This middle housing of a sealed 200 W servo motor holds the stator, leads its heat away and passes on 2.2 N m of reaction, in wash-down at 40 °C; 60,000 are needed a year. With z from the motor's mounting face and y toward the plugs, it meets two brackets at z 9.5 and 48.5 on 2.5 mm spigots, 55.97 (front) and 55.17 mm across, each with a 1 mm O-ring; the stator, 55.95 across, lies at z 14 to 40.95 with a radial 2 mm dowel at z 27.5, 8.5° from x, and four M3 screws pass at (16.7, 27) and its quarter turns. Four M2.5 cover screws come from behind at (−16.7, 27) and its quarter turns, and their tips reach the joint at z 48.5. A socket foot of 14.2 × 13 mm sits at (−7.3, 31.7, 37.5) with legs into the bore, amid four 3 mm bushes on 20.4 × 13.8 mm at y 33; an M3 earth screw seats at (−12.2, 28.5, 34.7), leaning 55° from y toward x, and 7 mm screw heads pass each corner at (24.7, 24.7).

Heat has to cross this wall and the shape is busy on every side, so I die cast it in A380. The tool forms the socket's pad, the window under it and the four corner channels, and leaves only fits, joint faces and holes to machine. The bore is 56 mm down to z 40.95 and 55.2 behind. That 0.4 mm step is the stator's stop, so the stator goes in from the front and is bonded.

On the flats 2 mm of wall remain over the stator, and 1.2 mm at the front O-ring's groove. The tie screws' 3.4 mm holes stand beside the corner channels, where they keep 1.3 mm to the outside.

The socket sinks 1.3 mm into the pad and rests on a ledge, with 0.15 mm round it for adhesive. The earth screw stands on a slope in the window, which leans it into the thick metal under the pad and leaves room for 6.2 mm of thread. Black paint covers the outside; fits, joints and earth seat stay bare.

CAD program (CadQuery, mm):

```python
"""Frame."""

import math
import cadquery as cq

SIDE = 60
LAND = 20  # half the width of each flat, between two corner channels
CHANNEL_R, EDGE_R, CHANNEL_LEAN = 4, 1, 1.5
DRAFT = 1
CORE_DRAFT = 3
LEAD_IN = 0.3
Z_FRAME = 9.5
Z_BRACKET = 48.5
SCREW_OUT, SCREW_ASIDE = 27, 16.7
TIE_HOLE = 3.4
PAD_X, PAD_Z, PAD_LENGTH, PAD_H, PAD_R, PAD_FILLET = -7.3, 37.5, 19, 3, 1.5, 0.8
PLUG_SCREWS = (20.4, 13.8)
BUSH_D = 3
BUSH_LENGTH = 3
BUSH_DRILLED = 3.6
POWER_SIZE = (14.2, 13)
POWER_R = 1.2
POWER_SEAT = 31.7
FOOT_R = 25
BED, LEDGE, WINDOW_DRAFT = 0.15, 0.5, 1.5  # room for the adhesive round a socket, and what it rests on
EARTH_AT, EARTH_LEAN = (-12.2, 28.5, 34.7), 55  # the screw leans into the thick metal under the pad, on a slope that is bare of paint
EARTH_THREAD = 6.2
EARTH_DRILLED = 7
STATOR_BORE = 56
REAR_BORE = 55.2
GLAND = (0.76, 1.35)
LOBE_CORE_D, LOBE_CORE_DEPTH = 3.6, 3
STATOR_SHEETS = 77
STATOR_T = 0.35
Z_STACK = 14
STATOR_TURN = -1.5
DOWEL_HOLE = 2.03
DOWEL_LENGTH = 3
NOTCH_ANGLE = 10
HALF = SIDE / 2
TAP_DRILL = {2: 1.6, 2.5: 2.05, 3: 2.5, 4: 3.3}
DRILL_POINT = 140
TIE_AT = [(SCREW_ASIDE, SCREW_OUT), (-SCREW_OUT, SCREW_ASIDE), (-SCREW_ASIDE, -SCREW_OUT), (SCREW_OUT, -SCREW_ASIDE)]
COVER_SCREW_AT = [(-x, y) for x, y in TIE_AT]
PAD_TOP = HALF + PAD_H
PLUG_SCREW_AT = [(PAD_X + i * PLUG_SCREWS[0] / 2, PAD_Z + k * PLUG_SCREWS[1] / 2) for i, k in ((-1, -1), (1, -1), (1, 1), (-1, 1))]
STACK = STATOR_SHEETS * STATOR_T
Z_STACK_MID, Z_STACK_END = Z_STACK + STACK / 2, Z_STACK + STACK


def tan(degrees):
    return math.tan(math.radians(degrees))


def polar(r, degrees):
    return r * math.cos(math.radians(degrees)), r * math.sin(math.radians(degrees))


def turned(point, degrees):
    return polar(math.hypot(*point), math.degrees(math.atan2(point[1], point[0])) + degrees)


CHANNEL_ROOT = LAND + (HALF - LAND) * tan(CHANNEL_LEAN)
EARTH_SEAT = cq.Plane(origin=EARTH_AT, xDir=(0, 0, 1), normal=(*polar(1, 90 - EARTH_LEAN), 0))


def level(y, x=0, z=0):
    """A plane parallel to the top face, looking up; its y runs toward the mounting face (-z)."""
    return cq.Plane(origin=(x, y, z), xDir=(1, 0, 0), normal=(0, 1, 0))


def rounded(width, height, radius):
    return cq.Sketch().rect(width, height).vertices().fillet(radius)


def drafted(plane, width, height, radius, depth, draft):
    """A rounded block that narrows with the draft along its depth."""
    inset = depth * tan(draft)
    end = rounded(width - 2 * inset, height - 2 * inset, radius - inset)
    return (
        cq.Workplane(plane)
        .placeSketch(rounded(width, height, radius), end.moved(cq.Location((0, 0, depth))))
        .loft()
    )


def body():
    """The 60 mm square with four corner channels that clear the mounting screws."""
    corner = [(HALF, LAND), (CHANNEL_ROOT, CHANNEL_ROOT), (LAND, HALF)]
    return (
        cq.Workplane("XY", origin=(0, 0, Z_FRAME))
        .polyline([turned(c, 90 * i) for i in range(4) for c in corner])
        .close()
        .extrude(Z_BRACKET - Z_FRAME)
        .edges("|Z")
        .filter(lambda e: math.hypot(e.Center().x, e.Center().y) < HALF)
        .fillet(CHANNEL_R)
        .edges("|Z")
        .filter(lambda e: math.hypot(e.Center().x, e.Center().y) > math.hypot(HALF, LAND) - 0.1)
        .fillet(EDGE_R)
    )


def blind_hole(d, depth, thread, thread_depth):
    """The room of a drilled hole from z = 0 down, with the drill's point and its thread."""
    return (
        cq.Workplane("XZ")
        .polyline([
            (0, 0), (thread / 2, 0), (thread / 2, -thread_depth), (d / 2, -thread_depth),
            (d / 2, -depth), (0, -depth - d / 2 / tan(DRILL_POINT / 2)),
        ])
        .close()
        .revolve(360, (0, 0, 0), (0, 1, 0))
        .val()
    )


def tapped_hole(thread, thread_depth, depth):
    return blind_hole(TAP_DRILL[thread], depth, thread, thread_depth)


def socket_pad():
    """The raised pad, blended into the top and flush with the channel beside it."""
    width, sunk = 2 * (LAND + PAD_X) + 0.1, 1.5
    base = level(HALF, PAD_X, PAD_Z)
    foot = cq.selectors.BoxSelector(
        (PAD_X - width / 2 - 0.1, HALF - 0.1, PAD_Z - PAD_LENGTH / 2 - 0.1),
        (PAD_X + width / 2 + 0.1, HALF + 0.1, PAD_Z + PAD_LENGTH / 2 + 0.1),
    )
    channel = cq.Plane(origin=(-LAND, HALF, 0), xDir=(0, 0, 1), normal=(CHANNEL_ROOT - HALF, CHANNEL_ROOT - LAND, 0))
    return (
        cq.Workplane(base)
        .placeSketch(rounded(width + 2 * PAD_FILLET + 0.4, PAD_LENGTH + 2 * PAD_FILLET + 0.4, PAD_FILLET / 2))
        .extrude(-sunk)
        .union(drafted(base, width, PAD_LENGTH, PAD_R, PAD_H, CHANNEL_LEAN))
        .edges(foot)
        .fillet(PAD_FILLET)
        .cut(cq.Workplane(channel).rect(2 * SIDE, 2 * SIDE).extrude(SIDE))
    )


def socket_window():
    """The way of the contacts into the bore, with a slope for the earth screw."""
    mouth = cq.Plane(origin=(PAD_X, POWER_SEAT, PAD_Z + LEDGE / 2), xDir=(1, 0, 0), normal=(0, -1, 0))
    return drafted(
        mouth, POWER_SIZE[0] + 2 * (BED - LEDGE), POWER_SIZE[1] + 2 * BED - LEDGE, POWER_R + BED,
        POWER_SEAT - FOOT_R + 1, WINDOW_DRAFT,
    ).cut(cq.Workplane(EARTH_SEAT).rect(2 * SIDE, 2 * SIDE).extrude(-SIDE))


def frame_casting():
    """The frame before its bore and holes."""
    width, length = POWER_SIZE[0] + 2 * BED, POWER_SIZE[1] + 2 * BED
    casting = (
        body()
        .union(socket_pad())
        .cut(drafted(level(POWER_SEAT, PAD_X, PAD_Z), width, length, POWER_R + BED, PAD_TOP - POWER_SEAT, -DRAFT))
        .cut(socket_window())
    )
    for z, way in ((Z_FRAME, 1), (Z_BRACKET, -1)):  # cored lobes, which also clear the cover screws' tips
        casting = casting.cut(
            cq.Workplane(cq.Plane(origin=(0, 0, z), xDir=(1, 0, 0), normal=(0, 0, way)))
            .pushPoints([(x, y * way) for x, y in COVER_SCREW_AT])
            .circle(LOBE_CORE_D / 2)
            .extrude(LOBE_CORE_DEPTH, taper=CORE_DRAFT)
        )
    return casting


FRAME_BORE = [  # from the front: gland, front register and stator seat, shoulder, rear register, gland
    (STATOR_BORE / 2 + GLAND[0] + LEAD_IN / 2, Z_FRAME), (STATOR_BORE / 2 + GLAND[0], Z_FRAME + LEAD_IN), (STATOR_BORE / 2 + GLAND[0], Z_FRAME + GLAND[1]),
    (STATOR_BORE / 2, Z_FRAME + GLAND[1]), (STATOR_BORE / 2, Z_STACK_END), (REAR_BORE / 2, Z_STACK_END), (REAR_BORE / 2, Z_BRACKET - GLAND[1]),
    (REAR_BORE / 2 + GLAND[0], Z_BRACKET - GLAND[1]), (REAR_BORE / 2 + GLAND[0], Z_BRACKET - LEAD_IN), (REAR_BORE / 2 + GLAND[0] + LEAD_IN / 2, Z_BRACKET),
]

# A painted die casting
bore = (
    cq.Workplane("XZ")
    .polyline([(0, Z_FRAME), *FRAME_BORE, (0, Z_BRACKET)])
    .close()
    .revolve(360, (0, 0, 0), (0, 1, 0))
)
ties = (
    cq.Workplane("XY", origin=(0, 0, Z_FRAME))
    .pushPoints(TIE_AT)
    .circle(TIE_HOLE / 2)
    .extrude(Z_BRACKET - Z_FRAME)
)
part = frame_casting().cut(bore).cut(ties)

bush_hole = blind_hole(BUSH_D - 0.1, BUSH_DRILLED, BUSH_D, BUSH_LENGTH)
for x, z in PLUG_SCREW_AT:
    part = part.cut(bush_hole.moved(cq.Location(level(PAD_TOP, x, z))))

part = part.cut(tapped_hole(3, EARTH_THREAD, EARTH_DRILLED).moved(cq.Location(EARTH_SEAT)))

dowel = (  # sealed with adhesive, under the rating label
    cq.Workplane("YZ", origin=(HALF - DOWEL_LENGTH, 0, Z_STACK_MID))
    .circle(DOWEL_HOLE / 2)
    .extrude(2 * DOWEL_LENGTH)
    .rotate((0, 0, 0), (0, 0, 1), STATOR_TURN + NOTCH_ANGLE)
)
part = part.cut(dowel)

result = part
```
